A hydraulic cylinder lifts the planting gear of a rice transplanter. Its fixed end needs an anchor on a cross beam of the frame, one piece on each side of the cylinder's eye.

- Datum: the axis of the cylinder's pin, which is 20 mm in diameter and 50 mm long. The eye is 30 mm wide.
- The beam is a steel box section, 40 mm deep and 80 mm high, its outer corners rounded to a radius of 10 mm. Its rear face lies 35 mm ahead of the pin and its top 20 mm below it.
- The cylinder points to the rear and swings within 3 degrees of level. Its 60 mm barrel begins 38 mm behind the pin.
- At the relief pressure it pushes forward on the pin with 31 kN, shared by two pieces.
- Outdoors, wet and muddy. 600 a year.

Each piece takes 15.7 kN, pushed forward at a point above the beam. A plate on the rear face alone would pry at the foot of its weld. I let the plate hook over the beam: it reaches 70 mm down the rear face and 20 mm over the top, so the tipping moment presses it down on the beam. The beam's rounded corner takes 10 mm of each, so the plate lies on 60 mm of the rear face and on 10 mm of the top, and stands up to 4 mm off the corner between them. Only these two flats count as weld length.

It is 10 mm S235, laser-cut, which fills the pin's length beside the eye. The pin bears on it with 15,700 / (20 x 10) = 79 MPa. The hole is 20.3 mm, and 23 mm of metal lies between it and the sloping front edge, on the side that the pin pushes. Behind the pin the plate ends at 26 mm, clear of the barrel. The lower edge slopes from there to the foot of the weld. It is welded on and powder coated with the frame.

CAD program (CadQuery, mm):

```python
"""Cylinder lug."""

import cadquery as cq

SIDE_H = 80
SIDE_Z = 765
FRAME_TOP = SIDE_Z + SIDE_H / 2
PIN_D = 20
CYLINDER_BASE = (385, 825)

top = FRAME_TOP - CYLINDER_BASE[1]

result = (
    cq.Workplane("XY")
    .polyline([(-26, 26), (-26, -26), (35, top - SIDE_H + 10), (35, top), (55, top), (22, 26)])
    .close()
    .extrude(10)
    .edges("|Z and <X")
    .fillet(20)
    .edges("|Z")
    .edges(">Y")
    .edges(">X")
    .fillet(10)
    .faces(">Z")
    .workplane(origin=(0, 0, 0))
    .hole(PIN_D + 0.3)
)
```
